On top of a stacker's free-lift ram sits a fork-shaped yoke with a chain sheave. This part is its bottom, between the ram and the two side cheeks.

Datum: the ram's axis and its flat top.
- The ram is 70 mm in diameter, with a central M16 thread 35 mm deep for an M16 x 55 cap screw, head 16 mm high.
- The cheeks, 10 mm thick and 76 mm wide, stand at both ends. Their inner faces must be 96 mm apart for sheave bearings and shims.
- The sheave turns above, on an axis 120 mm over the datum, with a largest radius of 76 mm.
- The ram pushes with 104 kN under full load, and 146 kN if the carriage jams and the relief valve opens.
- Quantity: 30 a year.

The base is a short beam: the ram pushes up in the middle and the cheeks push down at the ends. Height is limited, because the screw's head must pass under the sheave, 44 mm above the ram. With 25 mm of plate and a 16 mm head, 3 mm remain.

So it is 25 mm S460, 76 mm wide like the cheeks and 96 mm long, which sets their gap. The ram bears mostly on its rim, on average 22 mm from the middle. Full load then gives 52 kN × 31 mm over 6,090 mm³ beside the 17.5 mm hole, about 265 MPa against a yield of 440 MPa.

A jam raises the same sum to about 370 MPa. That is 7% over the 345 MPa at which S355 yields in this thickness, so a plate of it could stay bent. The welded corners would take some of that, but 10 mm cheeks are too limber to count on. S460 stays 16% under its yield; the jam still has to be tested. The plate is ordered as S460M, which welds as readily as S355. The blank is laser-cut, drilled and welded to the cheeks.

The part in CadQuery (millimetres):

```python
"""Yoke base."""

import cadquery as cq

CLEAR = {3: 3.4, 4: 4.5, 5: 5.5, 6: 6.6, 8: 9, 10: 11, 12: 13.5, 16: 17.5, 18: 18.5, 20: 22, 22: 22.3}
SHIM_T = 1.2
SHIM_PLAY = 0.3
TREAD_W = 37
SHEAVE_RIM = 3
TWIN = TREAD_W / 2 + 6
FREE_SHEAVE_W = 2 * (TWIN + SHEAVE_RIM) + TREAD_W
YOKE_T = 25  # of S460M: a jam bends it with 370 MPa, too much for S355
YOKE_W = 76
OVER_RINGS = FREE_SHEAVE_W + 1
YOKE_GAP = OVER_RINGS + 2 * (SHIM_T + SHIM_PLAY)

base = (
    cq.Workplane("XY")
    .box(YOKE_W, YOKE_GAP, YOKE_T, centered=(True, True, False))
    .faces(">Z")
    .workplane()
    .hole(CLEAR[16])
)

result = base
```
